Half of a small robot's forearm swings on the elbow and is turned by a worm. From the elbow axis (u negative toward the jaws, v up) and the plane of the worm's axis (y), in mm: a fixed Ø11.8 axle runs from y −3.8 to 11.6, where the upper arm's plate begins. The worm is single-start, module 1, Ø11 at its pitch line, 15.5 from the axle, and puts up to 60 N on the teeth, or 0.6 N m; the ratio is 20:1. A housing for the gripper is fixed against this part at y 6.6. Between them lies a 9 g servo, reaching to y 9.1, with u −45.5 to −22.8 and v −6.1 to 16.7 for its case, u −41.2 to −38.7 and v −10.9 to 21.5 for its ears, and a collar that reaches u −49.5, and the jaws' racks slide across along y between u −56.1 and −49.8, v ±12. The jaws lift 30 g at u −72.6. Play at the elbow shows up at the jaws; 200 a year.

Play matters most, so the worm wheel is part of the beam and there is no key to work loose. It has 20 teeth. On the beam's side they wrap round the worm for contact along a line and end in a solid rim; the free half is plain helical, as on the shoulder's wheel, which has to slide into mesh along its axle. The Ø12 bore is reamed and runs on the axle over 15 mm, which holds the forearm's rocking to 0.2 mm / 15 mm × 72.6 mm, or about 1 mm to either side at the jaws.

The beam itself is a plate 4.8 mm thick and 28.6 mm deep, 0.2 mm clear of the upper arm. The servo's pocket thins it to 2.1 mm, where 0.6 N m / 286 mm³ gives about 2 MPa, even without the housing's help. A window across the head guides the racks.

Two sunk screws, with round seats for the housing's spigots, join the two parts. I print it in PLA on its outer face, so that the teeth lie in the layers, with enough walls to fill them.

CAD program (build123d, mm):

```python
"""Forearm beam. Here the worm's axis lies at y = -3, so the brief's y is this y + 3; x is u and z is v."""

import math
from build123d import *

RUN = 0.3  # gap between printed faces that move
SEAT = 0.2  # room round a part that lies in a pocket
PUSH = 0.1  # room a side in a spigot or key
LEAD_IN = 0.4
CLEAR_D = 2.3
HEAD_D = 4.4
HEAD_H = 1.8
SPIGOT_D, SPIGOT_H = 4.6, 1.2  # centres two halves at each of their screws
SERVO_L, SERVO_W, SERVO_AXIS = 22.8, 12.2, 6.1
SERVO_UP, SERVO_DOWN = 6.8, 15.9
EARS_L = 32.3
EAR_T = 2.5
COLLAR_D, COLLAR_H, COVER_D, COVER_X = 11.6, 4, 5.6, -6.6
SERVO_MID = SERVO_AXIS - SERVO_L / 2
PRESSURE = 20
WORM_M, WORM_D, WHEEL_TEETH = 1, 11, 20
WORM_LEAD = math.pi * WORM_M
THREAD_T, WORM_BACKLASH = WORM_LEAD / 2 + 0.1, 0.2  # the thread is loaded across its layers, so it is the thicker, and the backlash comes off the wheel's teeth
WORM_CENTRES = (WORM_D + WORM_M * WHEEL_TEETH) / 2
WHEEL_R = WORM_M * (WHEEL_TEETH / 2 + 1)
WHEEL_FACE, THROAT, TEETH_END, WHEEL_FOOT = -3.6, (0, 1.1, 2.2, 3.2), 5.2, 6.6  # from the worm's axis toward the link that carries the wheel
WHEEL_LEAD = math.pi * WHEEL_TEETH * WORM_D  # of its helical teeth
PIVOT_D = 12  # reamed, so that the links run on their axles with little play
ARM_R = 14.3
SPLIT_Y = -3  # the plane of the worm's axis
HEAD_Y, BEAM_Y = 8.4, SPLIT_Y + WHEEL_FOOT
HEAD_U, GUIDE_U, GUIDE_V, LIP_V = -57.8, (-56.3, -49.6), 12.3, 9.8
GRIP_SERVO_U = -38.7
FOREARM_SCREWS = [(-45.3, -10.2), (-16.8, 9)]
RIGHT, UP, BACK = Vector(1, 0, 0), Vector(0, 0, 1), Vector(0, 1, 0)
HANGING = (Align.CENTER, Align.CENTER, Align.MAX)
GRIP_SERVO = Location(Plane((GRIP_SERVO_U, 0, 0), -UP, -RIGHT))  # in the forearm
ALONG_Y = Rot(-90, 0, 0)  # turns +z to +y


def side(y):
    """The sketch plane (x, z) at y."""
    return Plane.XZ.offset(-y)


def across(sketch, y0, y1, mode=Mode.ADD):
    """Extrudes a flat sketch in (x, z) from y0 to y1."""
    extrude(side(y0) * sketch, amount=y1 - y0, dir=BACK, mode=mode)


def block(x, y, z, mode=Mode.ADD):
    """A box between two values on each axis."""
    with Locations((sum(x) / 2, sum(y) / 2, sum(z) / 2)):
        Box(*(abs(b - a) for a, b in (x, y, z)), mode=mode)


def bore(place, d, depth, lead_in=0, mode=Mode.SUBTRACT):
    """A round hole from place along its -z, with a chamfered mouth."""
    with Locations(place):
        Cylinder(d / 2, depth, align=HANGING, mode=mode)
        if lead_in:
            Cone(d / 2, d / 2 + lead_in, lead_in, align=HANGING, mode=mode)


def from_far(u, y, v):
    return Pos(u, y, v) * ALONG_Y


def from_near(u, y, v):
    return Pos(u, y, v) * Rot(90, 0, 0)


def screw_seat(place, sunk, through):
    """Counterbore and clearance hole for a pan head."""
    bore(place, HEAD_D, sunk)
    bore(place, CLEAR_D, through)


def spigot_seat(u, y, v):
    bore(from_near(u, y, v), SPIGOT_D + 2 * PUSH, SPIGOT_H + SEAT, RUN)


def wheel_section(z):
    """The wheel's teeth as the worm would hob them at z from its axis, the first on +x."""
    slope, rise, pitch_r = math.tan(math.radians(PRESSURE)), WORM_LEAD / math.tau, WORM_M * WHEEL_TEETH / 2
    deepest, root_r = math.sqrt((WORM_D / 2 + WORM_M) ** 2 - z * z), WORM_CENTRES - math.sqrt((WORM_D / 2 + 1.2 * WORM_M) ** 2 - z * z)
    polar = lambda r, turn: (r * math.cos(turn), r * math.sin(turn))

    def touch(x, hand):
        """Radius and angle at which the wheel meets that point of the thread's flank which lies x from the worm's axis."""
        r, depth = math.hypot(x, z), x - WORM_D / 2
        along = hand * ((WORM_LEAD - THREAD_T - WORM_BACKLASH) / 2 + (r - WORM_D / 2) * slope) + rise * math.atan2(z, x)
        meets = -depth / (hand * slope * x / r - rise * z / r**2)
        return math.hypot(pitch_r - depth, meets), math.atan2(meets, pitch_r - depth) - (meets - along) / pitch_r

    flanks = [[p for k in range(200) if (p := touch(deepest - k * WORM_M / 100, hand))[0] < WHEEL_R] for hand in (-1, 1)]
    with BuildLine(mode=Mode.PRIVATE) as tooth:
        for flank in flanks:
            Line(polar(root_r, flank[0][1]), polar(*flank[0]))
            ThreePointArc(polar(*flank[0]), polar(*flank[2 * len(flank) // 3]), polar(WHEEL_R, flank[-1][1]))
        RadiusArc(polar(WHEEL_R, flanks[0][-1][1]), polar(WHEEL_R, flanks[1][-1][1]), -WHEEL_R)
        RadiusArc(polar(root_r, flanks[1][0][1]), polar(root_r, flanks[0][0][1] + math.tau / WHEEL_TEETH), -root_r)
    return Pos(0, 0, z) * Face(Wire([edge.rotate(Axis.Z, 360 * k / WHEEL_TEETH) for k in range(WHEEL_TEETH) for edge in tooth.edges()]))


def driven_hub(worm_y, back_y):
    """A worm wheel that is part of its link, so that no key has play, and the bore in which both run on their axle.
    Toward the link the teeth wrap the worm, for contact along a line, and end in a solid rim; their free half is plain helical, so that they slide into mesh"""
    screwed = lambda face, by: Pos(0, 0, by) * Rot(0, 0, 360 * by / WHEEL_LEAD) * face
    throat = [wheel_section(z) for z in THROAT]
    with BuildPart(mode=Mode.PRIVATE) as wheel:
        loft([screwed(throat[0], WHEEL_FACE), *throat, screwed(throat[-1], TEETH_END - THROAT[-1])], ruled=True)
        bore(Pos(0, 0, WHEEL_FOOT), 2 * (WHEEL_R + PUSH), WHEEL_FOOT - TEETH_END, mode=Mode.ADD)
    add(from_far(0, worm_y, 0) * wheel.part)
    for mouth in (from_near(0, worm_y + WHEEL_FACE, 0), from_far(0, back_y, 0)):
        bore(mouth, PIVOT_D, back_y - worm_y - WHEEL_FACE, LEAD_IN)


def servo_room(place, y0, y1):
    """Pocket for a servo that lies on its side, between y0 and y1 of the link."""
    with BuildSketch(mode=Mode.PRIVATE) as room:
        with Locations((SERVO_MID, (SERVO_UP - SERVO_DOWN) / 2)):
            Rectangle(SERVO_L + 2 * SEAT, SERVO_UP + SERVO_DOWN + 2 * SEAT)
        with Locations((SERVO_MID, EAR_T / 2)):
            Rectangle(EARS_L + 2 * SEAT, EAR_T + 2 * PUSH)
        with Locations((COVER_X - COVER_D / 2 - SEAT, SERVO_UP)):
            Rectangle((COLLAR_D + COVER_D) / 2 - COVER_X + 2 * SEAT, COLLAR_H + SEAT, align=Align.MIN)
    flat = place * (Plane.XZ * room.sketch)
    extrude(Pos(0, y0 - place.position.Y, 0) * flat, amount=y1 - y0, dir=BACK, mode=Mode.SUBTRACT)


def jaw_guide():
    """The way for both racks and bars across the head, open in front between two lips."""
    block(GUIDE_U, (-HEAD_Y, HEAD_Y), (-GUIDE_V, GUIDE_V), Mode.SUBTRACT)
    block((HEAD_U, GUIDE_U[0]), (-HEAD_Y, HEAD_Y), (-LIP_V, LIP_V), Mode.SUBTRACT)
    servo_room(GRIP_SERVO, -SERVO_W / 2 - SEAT, SERVO_W / 2 + SEAT)


with BuildSketch(mode=Mode.PRIVATE) as shape:
    Circle(ARM_R)
    Rectangle(-HEAD_U, 2 * ARM_R, align=(Align.MAX, Align.CENTER))
with BuildPart() as beam:
    across(shape.sketch, BEAM_Y, HEAD_Y)
    jaw_guide()
    driven_hub(SPLIT_Y, HEAD_Y)
    for u, v in FOREARM_SCREWS:
        screw_seat(from_far(u, HEAD_Y, v), HEAD_H, HEAD_Y - BEAM_Y)
        spigot_seat(u, BEAM_Y, v)

result = beam.part
```
